A 15 kg spool of welding wire turns on a hub. This part keeps it there and is taken off by hand at every change of wire. Distances are from the hub's end face, outward positive.

- Hub: 50 mm across, narrowing to 44 mm at its end face; M36 × 2 inside thread, 16 mm deep; the hub stands 0.2 mm beyond the spool.
- Spool: bore between 50.5 and 53 mm; it must not slide off, nor be clamped.
- Inside the hub, a 10 mm stud ends at −8.2 mm. A nut on it, 18.5 mm over its corners, ends at −10.3 mm. Neither turns with the hub, and neither may be touched.
- The wire on the spool is at welding voltage.
- Side load about 100 N when the robot turns.
- Dusty shop air; 300 pieces a year.

Since the wire is live, the cap has to insulate. It must also run freely in its thread without grease, and acetal does both. At 300 a year it is turned from bar, with no mould.

The head is 64 mm across, so even the widest spool bore, hanging off centre on the hub, is overlapped by at least 4 mm. It seats on the hub's end, not on the spool, which keeps its 0.2 mm of play. At 8 mm thick, with a chamfered rim, it can be gripped by hand.

The M36 × 2 thread is 9 mm long, about four turns: quick to undo, and ample for 100 N. A relief behind it lets the head seat flat. A recess 24 mm across, with its floor at −3 mm, clears the nut's corners by 2.7 mm and the stud's end by 5 mm.

The model, in CadQuery:

```python
"""Spool cap."""

import cadquery as cq

HUB_THREAD = (36, 2)
SPOOL_CAP = (64, 8)

CAP_THREAD_Z, CAP_RECESS = (-13, -4), (24, 10)  # clears the drag nut
SPOOL_CAP_PROFILE = [(0, CAP_THREAD_Z[0] + CAP_RECESS[1]), (CAP_RECESS[0] / 2, CAP_THREAD_Z[0] + CAP_RECESS[1]), (CAP_RECESS[0] / 2, CAP_THREAD_Z[0]),
                     (HUB_THREAD[0] / 2 - 1.5, CAP_THREAD_Z[0]), (HUB_THREAD[0] / 2, CAP_THREAD_Z[0] + 1.5), (HUB_THREAD[0] / 2, CAP_THREAD_Z[1]), (HUB_THREAD[0] / 2 - 1.5, CAP_THREAD_Z[1]), (HUB_THREAD[0] / 2 - 1.5, 0),
                     (SPOOL_CAP[0] / 2, 0), (SPOOL_CAP[0] / 2, SPOOL_CAP[1] - 1.5), (SPOOL_CAP[0] / 2 - 1.5, SPOOL_CAP[1]), (0, SPOOL_CAP[1])]

result = cq.Workplane("XZ").polyline(SPOOL_CAP_PROFILE).close().revolve(360, (0, 0), (0, 1))
```
